Gloved fingers and wet cloths meet this keypad on the front of a laboratory pump, 600 of which are built a year. It is glued into a recess 118 wide, 99 high and 1 mm deep, whose upper left corner is rounded to 5 mm, and must not stand out of it. From the recess's middle, the panel has key openings 15.5 x 10 mm with round ends, in columns at -46, -28.8, -5.7, 11.5, 28.7 and 45.9 and in five rows from 10.6 downward, 12.3 apart; behind each is a snap switch that clicks at 3 to 4 N after about 0.4 mm, and a display 88.5 x 14 must be seen 0.7 right and 31.7 up, through a clear pane 97.4 x 22.4 that closes the panel there, flush with the recess's floor, and to which the film is glued too.

One film, unbroken over the keys, keeps liquid out of all thirty switches. I use PET 0.26 mm thick, since it flexes well, withstands solvent wipes and takes a hot embossing; the outline and the display window are trimmed afterwards. The keys are raised 0.6 mm so that a gloved finger finds them. Film and key together are 0.86 mm, which stays inside the 1 mm recess. Each key is 13.5 x 8 mm, leaving 1 mm of flat film all round inside its opening. That strip eases the bending but can't do it alone: to sink 0.4 mm over its 1 mm it would strain by 3 x 0.26 x 0.4 / 1² = 31%, so the key's top must dish as well. A flat film this thick, held round a 15.5 x 10 mm opening, takes about 8 N at its middle to sink 0.4 mm (E = 4000 MPa): 4 N to bend it and, since it sinks by 1.5 times its thickness between glued edges, 4 N more to stretch it. With the switch's 3 to 4 N that makes 11 to 12 N, a hard press. The raised key may be stiffer still, so one must be embossed and pressed with a gloved finger before the tool for all thirty is cut. If it is too stiff, the film must be thinner: flat and 0.125 mm thick, it takes only about 2 N. The key's sides slope at 50 degrees from upright, so the film is stretched gently and not drawn thin. The outline is 0.3 mm smaller than the recess on every side, for easy placing.

The model, in build123d:

```python
"""Keypad film, seen from the front: the recess's middle lies at x = -75, y = 141.5, and the glued back at z = 0."""

from build123d import *

KEYPAD, KEYPAD_R = (-75, 141.5, 118, 99), 5
DISPLAY = (-74.3, 173.2, 88.5, 14)
KEY, KEY_PITCH, KEY_RISE, KEY_SLOPE = (13.5, 8), (17.2, 12.3), 0.6, 50
KEY_FILM = 0.26
KEY_X = [-121 + KEY_PITCH[0] * n + 5.9 * (n > 1) for n in range(6)]
KEY_Z = [152.1 - KEY_PITCH[1] * n for n in range(5)]
KEYS = [(x, z) for z in KEY_Z for x in KEY_X]
CUT = Mode.SUBTRACT


def fields(*boxes, radius=0, less=0, mode=Mode.ADD):
    """Rectangles by middle and size."""
    for u, v, w, h in boxes:
        with Locations((u, v)):
            RectangleRounded(w - less, h - less, radius, mode=mode) if radius else Rectangle(w - less, h - less, mode=mode)


def keypad_outline(less=0):
    with BuildSketch() as outline:
        fields(KEYPAD, less=less)
        fillet(outline.vertices().group_by(Axis.X)[0].sort_by(Axis.Y)[-1], KEYPAD_R - less / 2)
    return outline.sketch


def keypad_blank():
    with BuildSketch() as blank:
        add(keypad_outline(0.6))
        fields(DISPLAY, radius=1.5, mode=CUT)
    return blank.sketch


with BuildPart() as film:
    extrude(keypad_blank(), KEY_FILM)
    for z, mode in ((KEY_FILM, Mode.ADD), (0, CUT)):
        with BuildSketch(Plane.XY.offset(z)):
            with Locations(*KEYS):
                SlotOverall(*KEY)
        extrude(amount=KEY_RISE, taper=KEY_SLOPE, mode=mode)

result = film.part
```
